An ankle actuator's hollow rod holds a roller nut, and this ring locks the nut in and also strikes the rubber end stops. Heights are from the nut's top face. The rod's M20 x 0.75 thread runs up from there to the rod's end at +3.8. An 8 mm screw turns in the middle.

The upper stop ring is 24 mm inside and 32 mm outside, and the lower is 25 by 36 mm. With the ankle upright their facing sides lie at +19.5 and −9, and from there the rod moves 13.8 mm up and 12.3 mm down, in a 37 mm bore that narrows to 33.6 mm round the upper ring. A heavy wearer leans on the upper ring with 4.95 kN at every stride. The tool for tightening must pass over the screw. It runs in grease, and 200 a year are needed.

At 4.95 kN per stride the striking flange sets the material. The ring's load acts at a mean radius of 14 mm, 2.8 mm outside the flange's root at 11.2 mm. Bending there is about 6 x 4,950 x 2.8 / (2π x 11.2 x 1.5²) = 525 MPa. That is beyond aluminium, so it is 42CrMo4, turned, hardened and tempered tough. Fatigue is still to be tested.

- **Flange:** 32.6 mm across, to cover the upper ring, and 1.5 mm thick, so it meets the rings just beyond the rod's travel. Its underside is at +4.0, 0.2 mm clear of the rod's end, so the ring seats on the nut.
- **Root:** a cone rises 3 mm above the flange, with a 1.5 mm fillet at its foot, and slips inside the upper stop ring. Below, the thread runs out into a relief with 0.5 mm corners.
- **Bore:** 10 mm, clear of the screw.
- **Tightening:** two 2 mm holes in the top face take a tubular pin spanner, which passes over the screw.

CAD program (CadQuery, mm):

```python
"""Nut retainer. Z runs up the screw's axis, and the nut's top face lies at Z = 68."""

import cadquery as cq

ROD_TOP = 71.8
SKIRT_R = 16.8
NUT_TOP = 68
RETAINER_THREAD = 20
STRIKER_R, STRIKER_Z, STRIKER_TOP, RETAINER_TOP = SKIRT_R - 0.5, ROD_TOP + 0.2, 73.5, 76.5
RETAINER_OUT = [(9.4, NUT_TOP), (RETAINER_THREAD / 2, NUT_TOP + 0.6), (RETAINER_THREAD / 2, STRIKER_Z), (STRIKER_R, STRIKER_Z), (STRIKER_R, STRIKER_TOP - 0.3),
                (STRIKER_R - 0.3, STRIKER_TOP), (11.2, STRIKER_TOP), (9.2, RETAINER_TOP)]
RETAINER_IN = [(5, NUT_TOP), (5, RETAINER_TOP)]
RETAINER_RELIEF, SPANNER_R, SPANNER_D, SPANNER_DEPTH = (9.45, STRIKER_Z - 1.2, STRIKER_R, STRIKER_Z, 0.5), 7.1, 2, 2


def turned(profile):
    """A body of revolution about Z from a (radius, z) sketch."""
    return cq.Workplane("XZ").placeSketch(profile).revolve(360, (0, 0, 0), (0, 1, 0))


SIDES = (-1, 1)

# The striker's lower rim and the foot of the cone are rounded
outline = (
    cq.Sketch()
    .polygon([*RETAINER_OUT, *reversed(RETAINER_IN), RETAINER_OUT[0]])
    .vertices(cq.selectors.NearestToPointSelector((STRIKER_R, STRIKER_Z, 0)))
    .fillet(0.5)
    .reset()
    .vertices(cq.selectors.NearestToPointSelector((11.2, STRIKER_TOP, 0)))
    .fillet(1.5)
    .reset()
)

# Thread relief under the striker
r0, z0, r1, z1, relief_radius = RETAINER_RELIEF
relief = (
    cq.Sketch()
    .push([((r0 + r1) / 2, (z0 + z1) / 2)])
    .rect(r1 - r0, z1 - z0)
    .reset()
    .vertices()
    .fillet(relief_radius)
    .reset()
)

retainer = turned(outline).cut(turned(relief))

# Spanner holes, with a drill's point
drill = (
    cq.Workplane("XZ")
    .polyline([(0, 0), (SPANNER_D / 2, 0), (SPANNER_D / 2, -SPANNER_DEPTH), (0, -SPANNER_DEPTH - 0.18 * SPANNER_D)])
    .close()
    .revolve(360, (0, 0, 0), (0, 1, 0))
)
for side in SIDES:
    retainer = retainer.cut(drill.translate((side * SPANNER_R, 0, RETAINER_TOP)))

result = retainer
```
